Keep eight coils off the steel in the front half of a motor's stator, and hold their end turns in place. The datum is the stator's front face, on the axis.

The stator is 53 mm long, and a second insulator enters from the far end. Its eight slots lie between poles 45° apart. Pole necks are 5 mm wide, the slots' outer walls lie 25 mm from the axis, the pole shoes' backs 19.25 mm, and the slot mouths are 2.3 mm wide. A winding needle needs 2 mm of that mouth.

The coils are of 0.7 mm wire. Their first end turn runs 1.45 mm in front of the face, the last reaches 5.9 mm. The cap in front leaves 8 mm of depth, between a round hub that widens from 17.9 mm radius at the stator to 18.2 mm, and an eight-sided wall 25.4 mm from the axis.

The winding may reach 130 °C. We build 20,000 motors a year.

One moulding can line all eight slots and guide the wire, and the volume carries the mould. Glass-filled nylon, PA6-GF30, suits the heat and the pull of the wire.

The liners are 26.2 mm long, so two insulators leave 0.6 mm between them in a 53 mm stack. Their 0.9 mm walls start with 0.1 mm of play in the slot. Inner and outer faces lean the same way by 0.5°, which lets the mould open and keeps the wall even. The liners stay open at the slot mouth, 2.15 mm at the narrowest, for the needle. Those edges lean 3° because the mould's halves shut against each other there.

On the face lies a 1 mm plate. Saddles 1.4 mm high, rounded by 0.8 mm, carry the wire over each pole's edge. An outer rim and eight inner guards, 9 mm wide, stand 6.4 mm high, above the last turn at 5.9 mm. The guards' inner faces lean with the hub.

The model, in CadQuery:

```python
"""Front insulator."""

import math
import cadquery as cq

CORE_DRAFT = 2
POLES = 8
NECK_W = 5
SHOE_BACK = 19.25  # from the axis, along the middle of a slot
YOKE_AT = 25  # from the axis, along a pole
SLOT_R = 0.6
SLOT_MOUTH = 2.3  # for the winding needle
POLE_STEP = 360 / POLES
LINER_T = 0.9
LINER_PLAY = 0.1
LINER_LEN = 26.2
LINER_DRAFT = 0.5
LINER_R = 0.4
SHUT_OFF = 3  # lean of the edges along which the mould's halves meet
PLATE_T = 1
RIM_APOTHEM = 25.2
RIM_H = 6.4
GUARD_R = 18.2  # it leans with the cap's hub, 0.3 clear of it
GUARD_AT = 19.35
GUARD_W = 9
SADDLE_H = 1.4
SADDLE_R = 0.8


def slope(degrees):
    return math.tan(math.radians(degrees))


def turned(point, degrees):
    """A point of the x-y plane, turned about the axis."""
    c, s = math.cos(math.radians(degrees)), math.sin(math.radians(degrees))
    return (point[0] * c - point[1] * s, point[0] * s + point[1] * c)


def box_corners(x0, x1, y0, y1):
    return [(x0, y0), (x1, y0), (x1, y1), (x0, y1)]


def octagon_corners(apothem):
    corner = (apothem, apothem * slope(POLE_STEP / 2))
    return [turned(corner, k * POLE_STEP) for k in range(POLES)]


def slot_corners(inset):
    """A winding slot that lies along +x, between two poles."""
    half = math.radians(POLE_STEP / 2)
    shoe, neck, yoke = SHOE_BACK + inset, NECK_W / 2 + inset, YOKE_AT - inset
    side = [turned((yoke, -neck), POLE_STEP / 2), (shoe, (shoe * math.sin(half) - neck) / math.cos(half))]
    return [(yoke / math.cos(half), 0), *side, *[(x, -y) for x, y in reversed(side)]]


def drafted(corners, start, end, angle, radius=None):
    """An outline extruded from z = start to z = end, narrowing on the way by the draft angle, then rounded at its corners."""
    prism = cq.Workplane("XY", origin=(0, 0, start)).polyline(corners).close().extrude(end - start, taper=angle)
    if radius:
        prism = prism.edges().filter(lambda edge: abs(edge.tangentAt(0.5).z) > 0.9).fillet(radius)
    return prism


def around_axis(solid, start=0):
    return (
        cq.Workplane("XY")
        .polarArray(0, start, 360, POLES)
        .eachpoint(lambda loc: solid.val().moved(loc))
    )


def in_each_slot(solid):
    return around_axis(solid, POLE_STEP / 2)


def insulator_windows():
    """The room for the wire in each slot, with the mouth through which the needle passes."""
    inset, mouth = LINER_PLAY + LINER_T - SADDLE_H * slope(LINER_DRAFT), SLOT_MOUTH / 2 + LINER_LEN * slope(SHUT_OFF)
    window = drafted(slot_corners(inset), SADDLE_H, -LINER_LEN, LINER_DRAFT, LINER_R).union(
        drafted(box_corners(GUARD_R - 1.5, SHOE_BACK + 3, -mouth, mouth), SADDLE_H, -LINER_LEN, SHUT_OFF)
    )
    return in_each_slot(window)


neck, lean = NECK_W / 2 + LINER_PLAY + LINER_T, slope(LINER_DRAFT)
saddle = (
    cq.Workplane("YZ", origin=(GUARD_AT - 0.5, 0, 0))
    .polyline([(-neck, 0), (neck, 0), (neck - SADDLE_H * lean, SADDLE_H), (SADDLE_H * lean - neck, SADDLE_H)])
    .close()
    .extrude(YOKE_AT - GUARD_AT)
    .edges("|X")
    .edges(">Z")
    .fillet(SADDLE_R)
)
pole = drafted(
    box_corners(GUARD_R - 2, GUARD_AT, -GUARD_W / 2, GUARD_W / 2), 0, RIM_H, LINER_DRAFT
).union(saddle)

rim_inside = octagon_corners(YOKE_AT - LINER_PLAY - LINER_T + RIM_H * lean)
hub = cq.Workplane(obj=cq.Solid.makeCone(GUARD_R, GUARD_R + RIM_H * slope(CORE_DRAFT), RIM_H))
body = (
    drafted(octagon_corners(RIM_APOTHEM), 0, RIM_H, LINER_DRAFT, LINER_R + LINER_T)
    .cut(drafted(rim_inside, RIM_H, PLATE_T, LINER_DRAFT, LINER_R))
    .union(around_axis(pole))
    .cut(hub)
    .union(in_each_slot(drafted(slot_corners(LINER_PLAY), 0, -LINER_LEN, LINER_DRAFT, SLOT_R + 0.1)))
    .cut(insulator_windows())
)

result = body
```
